One bolt is wanted for two pivots of a pipe vise, 10,000 a year in all, exposed to rain. Both cross a fork 21 mm thick with 10.2 mm holes: measured from the fork's rear face, the hinge has a 9.7 mm tongue in a slot from 5.5 to 15.5 mm, and the latch has a 10.5 mm hook in a slot from 4.5 to 16.5 mm. The tongue or hook must turn freely on it, under up to 7.5 kN across its axis, and an M10 lock nut 8.4 mm high goes on in front.

The moving part should turn on plain shank, not on thread, and so should the far cheek bear. I make the plain part 19.5 mm long under the head. It reaches 4 mm into the far cheek at the hinge and 3 mm at the latch. A stock M10 bolt this short is threaded too far up, so this one is made: cold headed, with a short rolled thread, tempered to class 8.8 and zinc plated.

The load is in double shear: 7.5 kN on two sections of 78.5 mm² is 48 MPa. The full length is 32 mm, which passes the 21 mm fork and the 8.4 mm nut with 2.6 mm to spare for the chamfered tip. The thread starts 1.5 mm inside the fork, so the nut can run right up to its face. Nothing on the bolt stops it there: tightened hard, it would draw the cheeks in on the tongue, which has only 0.3 mm of play in its slot, and bind the hinge. So run the nut up until it just touches the fork, and no tighter; its own locking grip keeps it there. The head is a normal hexagon, 16 mm across flats.

The part in CadQuery (millimetres):

```python
"""Pivot bolt."""

import math

import cadquery as cq

PIVOT_D = 10
PIVOT_L = 32
HEXAGONS = {8: (13, 5.3, 6.8), 10: (16, 6.4, 8.4)}
TIP_CHAMFER, TIP_CUP = 0.6, 0.6  # thread rolling leaves a bolt's end cupped


def hexagon(flats, height):
    body = cq.Workplane("XY").polygon(6, flats / math.cos(math.pi / 6)).extrude(height)
    envelope = (
        cq.Workplane("XZ")
        .polyline([
            (0, 0),
            (flats / 2, 0),
            (flats * 0.6, flats * 0.06),
            (flats * 0.6, height - flats * 0.06),
            (flats / 2, height),
            (0, height),
        ])
        .close()
        .revolve(360, (0, 0, 0), (0, 1, 0))
    )
    return body.intersect(envelope)


size = PIVOT_D
length = PIVOT_L

bolt = (
    cq.Workplane("XZ")
    .polyline([
        (0, 0),
        (size / 2, 0),
        (size / 2, -length + TIP_CHAMFER),
        (size / 2 - TIP_CHAMFER, -length),
        (size / 4, -length),
        (size / 4 - TIP_CUP, -length + TIP_CUP),
        (0, -length + TIP_CUP),
    ])
    .close()
    .revolve(360, (0, 0, 0), (0, 1, 0))
    .union(hexagon(*HEXAGONS[size][:2]))
)

result = bolt
```
